- Role: at each side of a cell-clamping frame, take three bolts of the front plate and pass their pull to two rails behind. It also carries a stacking socket's weight down to the floor.
- Datum, in mm: x outward from the box's middle, y back from its front, z up from its underside.
- Plate: stops on y 87. M6 bolts at x 193.5, z 26, 103 and 180 reach 8.9 behind it at first, 15.9 when tight.
- Rails: channels from x 186 to 218.5, starting at y 95; z 13 to 39 and 170 to 196.
- Wall at x 218.5, floor at z 1.5, joined by a bend of 1.5 inner radius.
- Socket bracket: meets the front face from z 194 up, 1,200 N at most.
- Foot plate: 8 thick, meets the front face at the floor.
- Bolts: 4.5 kN in all, 1.5 kN each.
- 6,000 a year, two per box.

The outer bolts pull almost in line with the rails, but the middle one pulls between them, and that sets the thickness. If the side wall gave no help, 1.5 kN would bend the post over the 131 mm between the rails with 49 N m. Through the bolt hole an 8 mm plate has 26.5 x 8² / 6 = 283 mm³, so it sees 174 MPa. At 5 mm it would be over 440 MPa, far beyond mild steel.

So the post is S235 plate, 8 mm thick, 32.5 mm wide and 194.5 mm high, cut by laser and then tapped M6 in a jig. It closes the rails' ends and is welded to them and to the wall. The threads run through, and the bolts' ends pass on into the free space behind. From the first turns the bolts fill all 8 mm of thread.

The socket's 1,200 N is only 5 MPa on the full section. A 3 mm chamfer at the lower outer corner clears the bend between floor and wall.

The part in OpenSCAD (millimetres):

```openscad
// Rail post. Closes the front ends of two rails and takes the pressure plate's bolts.
// Drawn flat: x runs outward from the rails' inner side (the box's x 186), y up from the middle bolt (its z 103),
// and z through the thickness from its middle (its y 91).

$fn = 96;

THIN = 1.5;
POST_T = 8;  // flat steel that is not bent
WELD_ROOM = 3;
WIDTH = 440;
WALL_X = WIDTH / 2 - THIN;  // inner face of a side wall
BAY_W = 177;
FRAME_TOP = 196;
DIVIDER_W = 18;
RAIL_X = DIVIDER_W / 2 + BAY_W;
RAIL_W = WALL_X - RAIL_X;
BOLT_X = 193.5;
BOLT_Z = [26, 103, 180];

low = THIN - BOLT_Z[1];
high = FRAME_TOP - BOLT_Z[1];

module outline() {
    difference() {
        polygon([
            [0, low],
            [RAIL_W - WELD_ROOM, low],
            [RAIL_W, low + WELD_ROOM],
            [RAIL_W, high],
            [0, high]
        ]);
        for (z = BOLT_Z)
            translate([BOLT_X - RAIL_X, z - BOLT_Z[1]])
                circle(d = 6);  // M6
    }
}

module post() {
    linear_extrude(height = POST_T, center = true)
        outline();
}

post();
```
